Each driven wheel of a small robot has its own axle, whose two bearings need a housing in the chassis side wall. Datum: the wall's outer face, plus outward, in mm.

- Wall: 1.2 steel, 48.3 hole; M4 threads behind it on a 61 circle at 45°, and a 3.2 slot at the top of that circle.
- Bearings: 15 x 24 x 5, at -13 to -8 and -2 to +3, with an axle collar between their inner rings.
- Motor plate, 48 across: recess 35 wide, floor at -13, rim at -10.5; M3 threads on a 42 circle at 45°, and a 3 mm dowel standing out at its top. It stops the inner bearing.
- The motor's plug must end up on top.
- The unit enters the wall from outside.
- Wheel: hub face at +5; worst load 255 N, at +20.5.
- 400 a year, dry indoor use.

The outer bearing takes 255 x 31 / 11 = 720 N, only 6 MPa on its 24 x 5 mm seat, so aluminium 6061-T6 is ample. What matters is alignment, and turning gives it: bearing bore, 34.96 mm spigot and 48 mm wall pilot are cut in one chucking.

One 24 H7 bore takes both bearings. It ends in a 1 mm lip with a 21 mm opening, which touches only the outer ring. From the plate's floor to the lip is 16.2 mm, against 16 mm of bearings and collar, so the rings are held with 0.2 mm of float.

Outside, a 70 x 3 mm flange bears on the wall. A 30 mm nose covers the lip and ends at 4.2 mm, clear of the wheel hub. Both screw circles are drilled through from the flange side, where a driver reaches. At the top of each circle is a dowel hole: 3.2 mm over the plate's dowel, 2.98 mm to press in the one for the wall's slot. That fixes which way up the plate sits. The motor's four screws fit the plate at any quarter turn, so the motor must be screwed on with its plug on the same side as the plate's dowel.

CAD program (build123d, mm):

```python
"""Bearing housing. z = 0 lies 29 mm inside the wall's outer face; z points outward and y up."""

from build123d import *

UP = (Align.CENTER, Align.CENTER, Align.MIN)
CLEAR = {3: 3.4, 4: 4.5, 5: 5.5, 6: 6.6}  # clearance holes, ISO 273
HALF = 126
MOTOR_Y = 97
PILOT_H = 2.5
BEARING_OD = 24
BEARING_W = 5
DRIVE_D, DRIVE_PCD = 48, 42  # the unit is screwed together on the bench
DRIVE_FLANGE_D = 70
DRIVE_FLANGE_T = 3
WALL_PCD = 61
DOWEL_SEAT = 2.98
DOWEL_HOLE = 3.2
LEAD_IN = 0.5
COUPLING_GAP = 0.25
DOG_Z = PILOT_H + 0.5
DOG_L = 7
SLIDER_Z, SLIDER_T = DOG_Z + DOG_L + COUPLING_GAP, 5.5
COLLAR_L = 6
PLATE_WEB = SLIDER_Z + SLIDER_T + COUPLING_GAP
PLATE_T = PLATE_WEB + 2.5
SPIGOT_D = 35
SPIGOT_PLAY, END_FLOAT = 0.04, 0.2
BEARING_Z = (PLATE_WEB, PLATE_WEB + BEARING_W + COLLAR_L)
HOUSING_START, HOUSING_FACE = PLATE_WEB + END_FLOAT, HALF - MOTOR_Y
HOUSING_FLANGE, HOUSING_LIP = HOUSING_FACE + DRIVE_FLANGE_T, BEARING_Z[1] + BEARING_W + END_FLOAT
HOUSING_END, NOSE_D, LIP_BORE = HOUSING_LIP + 1, 30, 21


def rims(part, z, *diameters):
    """The circular edges of these diameters at that height."""
    circles = part.edges().filter_by(GeomType.CIRCLE)
    return [e for e in circles if abs(e.arc_center.Z - z) < 0.01 and any(abs(2 * e.radius - d) < 0.01 for d in diameters)]


spigot = SPIGOT_D - SPIGOT_PLAY
with BuildPart() as housing:
    for d, start, end in ((spigot, HOUSING_START, PLATE_T), (DRIVE_D, PLATE_T, HOUSING_FACE), (DRIVE_FLANGE_D, HOUSING_FACE, HOUSING_FLANGE), (NOSE_D, HOUSING_FLANGE, HOUSING_END)):
        with Locations((0, 0, start)):
            Cylinder(d / 2, end - start, align=UP)
    Hole(LIP_BORE / 2)
    Cylinder(BEARING_OD / 2, HOUSING_LIP, align=UP, mode=Mode.SUBTRACT)  # H7 for two 6802
    chamfer(rims(housing, HOUSING_START, spigot, BEARING_OD) + rims(housing, PLATE_T, DRIVE_D) + rims(housing, HOUSING_END, NOSE_D)
            + rims(housing, HOUSING_FACE, DRIVE_FLANGE_D) + rims(housing, HOUSING_FLANGE, DRIVE_FLANGE_D), LEAD_IN)
    for circle, screw, dowel in ((DRIVE_PCD, CLEAR[3], DOWEL_HOLE), (WALL_PCD, CLEAR[4], DOWEL_SEAT)):  # to the motor plate, and to the wall
        with PolarLocations(circle / 2, 4, 45):
            Hole(screw / 2)
        with Locations((0, circle / 2)):
            Hole(dowel / 2)

result = housing.part
```
